A toothed belt drives one axis of a sample changer. At the far end it turns round a free wheel, and this part holds that wheel and sets the belt's tension.

Datum: middle of the wheel. The belt pulls along +x; y runs along the wheel's axis.

- Wheel: 15 mm across its flanges; with its spacers 16.0 mm wide. It turns on a dowel pin 3 m6 × 24.
- Belt pull: up to 120 N.
- A fixed wall lies at y 14. It is 2 mm thick, with a slot for an M4 screw at x -2, z 9 that allows 2 mm of movement each way along x.
- A side plate's face lies at x -20. An M4 screw passes through it on the line y 0, z 0.
- The carriage that the belt drives comes close at its end stop. Its bracket, with the top at z -6.6, then reaches x 0 wherever y is below -10; its belt clamp reaches x 9.
- Tension must be set from outside, then locked.
- Dry indoor air; 300 needed a year.

The belt's pull should pass straight from pin to tension screw, so the screw sits in the belt's own line. A block of 6061, milled from bar, combines this thread, both cheeks and the locking thread.

The block is 22 × 26 × 19 mm. Its throat is 16.1 mm wide, which gives the wheel stack 0.1 mm of end play, and ends 9 mm behind the axis, 1.5 mm beyond the flanges' rims. Its corners, of radius 3.2 mm, come nearer and leave the flanges 0.8 mm. Both cheeks are reamed in line to 2.98 mm, so that the pin is a press fit and cannot tilt.

The back carries 8 mm of M4 thread. It stands 3 mm from the side plate, enough for the 2 mm of tensioning. The rear cheek lies flat on the fixed wall and is 5.95 mm thick for the locking screw. The block reaches up to z 14 to surround that screw, but only down to z -5, which clears the carriage's bracket by 1.6 mm.

The model, in build123d:

```python
"""Idler fork."""

from build123d import *

LEAD_IN = 0.4
RIGHT = (1, 0, 0)
FRONT = (0, -1, 0)
REAR = (0, 1, 0)
X_BELT_W, Y_BELT_W, BELT_ROOM = 10, 6, 1
FLANGE_T = 1
IDLER_BORE = 3
SPACER_L = 1.5
AXLE_L = 24
END_PLAY = 0.1
X_IDLER_W, Y_IDLER_W = (w + BELT_ROOM + 2 * FLANGE_T for w in (X_BELT_W, Y_BELT_W))
X_STACK = X_IDLER_W + 2 * SPACER_L
DOWEL_PRESS = 0.02
CHASSIS_Y = 114
X_BELT_Y = 100
FORK_X, FORK_Y, FORK_Z, FORK_THROAT, FORK_LOCK = (-17, 5), (-AXLE_L / 2, CHASSIS_Y - X_BELT_Y), (-5, 14), -9, (-2, 9)  # about the middle of the idler
ON_BASE = (Align.CENTER, Align.CENTER, Align.MIN)


def facing(point, way, x_dir=None):
    """The place whose z axis runs from point along way."""
    return Plane(point, x_dir=x_dir or (REAR if way[0] else RIGHT), z_dir=way).location


def block(x, y, z, mode=Mode.ADD, radius=0, along=Axis.Z):
    """A block between the limits x, y and z; its edges along one axis may be rounded."""
    with BuildPart(mode=Mode.PRIVATE) as body:
        with Locations(tuple(sum(v) / 2 for v in (x, y, z))):
            Box(*(abs(b - a) for a, b in (x, y, z)))
        if radius:
            fillet(body.edges().filter_by(along), radius)
    add(body.part, mode=mode)


def pocket(x, y, z, radius=0, along=Axis.Z):
    block(x, y, z, Mode.SUBTRACT, radius, along)


def holes(points, way, d, depth):
    with Locations(*[facing(p, way) for p in points]):
        Cylinder(d / 2, depth, align=ON_BASE, mode=Mode.SUBTRACT)


def seats(points, way, d, depth):
    """Reamed or bored H7 seats with a lead-in."""
    holes(points, way, d, depth)
    with Locations(*[facing(p, way) for p in points]):
        Cone(d / 2 + LEAD_IN, d / 2 - LEAD_IN, 2 * LEAD_IN, align=ON_BASE, mode=Mode.SUBTRACT)


def about(middle, size):
    return middle - size / 2, middle + size / 2


(back, tip), (front, rear) = FORK_X, FORK_Y
with BuildPart() as fork:
    block(FORK_X, FORK_Y, FORK_Z, radius=1)
    pocket((FORK_THROAT, tip + 5), about(0, X_STACK + END_PLAY), FORK_Z, 3.2)
    seats([(0, front, 0)], REAR, IDLER_BORE - DOWEL_PRESS, rear - front)
    holes([(back, 0, 0)], RIGHT, 4, FORK_THROAT - back)
    holes([(FORK_LOCK[0], rear, FORK_LOCK[1])], FRONT, 4, rear)

result = fork.part
```
